- Passes the push and pull of a finger lever to a tuning slide on a horn.
- It joins two parallel pivots, 58.4 mm apart, whose seats lie in one plane.
- Each pivot is a shoulder screw: a 3.95 mm pin, 2.7 mm long, under a 5.8 mm head. The rod must turn freely and not rattle.
- The lever's end swings through 40° on a 24 mm radius while the slide moves 17 mm in a straight line.
- Worst load: 25 N on the lever, 32.5 mm from its pivot, with the slide stuck. That puts up to 38 N on the rod, which isn't quite square to the lever.
- Hand sweat, a drop of oil now and then.
- 1,500 a year.

With both seats in one plane, the rod can be flat, so it is cut from 2.5 mm brass C260 sheet. Under the 2.7 mm shoulders that leaves 0.2 mm of end play.

The eyes are 8 mm across, with 4 mm holes finished after cutting: 0.05 mm over the pins, and 2 mm of metal all round. Between them the rod narrows to 3 mm, blended into the eyes with 4 mm radii.

Pushing is the harder case for a slim rod. It would buckle at π² × 110,000 × 3.9 / 58.4² = 1,240 N, against 38 N at worst. Plain stress is 38 / 7.5 = 5.1 MPa. The 3 mm width is therefore ample, and a heavier rod would only add weight for the return spring to move.

Tumbling takes off the cut edges, and nickel plate guards against sweat.

The part in CadQuery (millimetres):

```python
"""Link rod."""

from math import cos, radians, sin
import cadquery as cq

PITCH = 26
LEGS = 19.5
CROOK_Z = {1: 80.5, 3: 27.5}
PIVOT = cq.Vector(4 - PITCH - LEGS, 34.5, 70)
ARM_L = 24
ARM_ANGLE = 172
EYE_R = 4
ROD_T = 2.5
ROD_W = 3
SCREWS = {"rod": dict(bore=4)}  # a shoulder screw


def polar(r, angle, z=0):
    return cq.Vector(r * cos(radians(angle)), r * sin(radians(angle)), z)


def rod_ends():
    """The rod's two pins, measured from the finger lever's pivot."""
    return polar(ARM_L, ARM_ANGLE), cq.Vector(PIVOT.x + PITCH + LEGS / 2, CROOK_Z[3] - LEGS / 2 - PIVOT.z, 0)


def rod_plate(bore):
    top, bottom = rod_ends()
    length = (bottom - top).Length
    eyes = [(0, 0), (length, 0)]
    return (
        cq.Workplane("XY")
        .box(length, ROD_W, ROD_T, centered=(False, True, False))
        .pushPoints(eyes)
        .circle(EYE_R)
        .extrude(ROD_T)
        .edges("|Z")
        .filter(lambda corner: abs(corner.Center().y) > 1)
        .fillet(4)
        .faces(">Z")
        .workplane(origin=(0, 0, 0))
        .pushPoints(eyes)
        .hole(bore)
    )


result = rod_plate(SCREWS["rod"]["bore"])
```
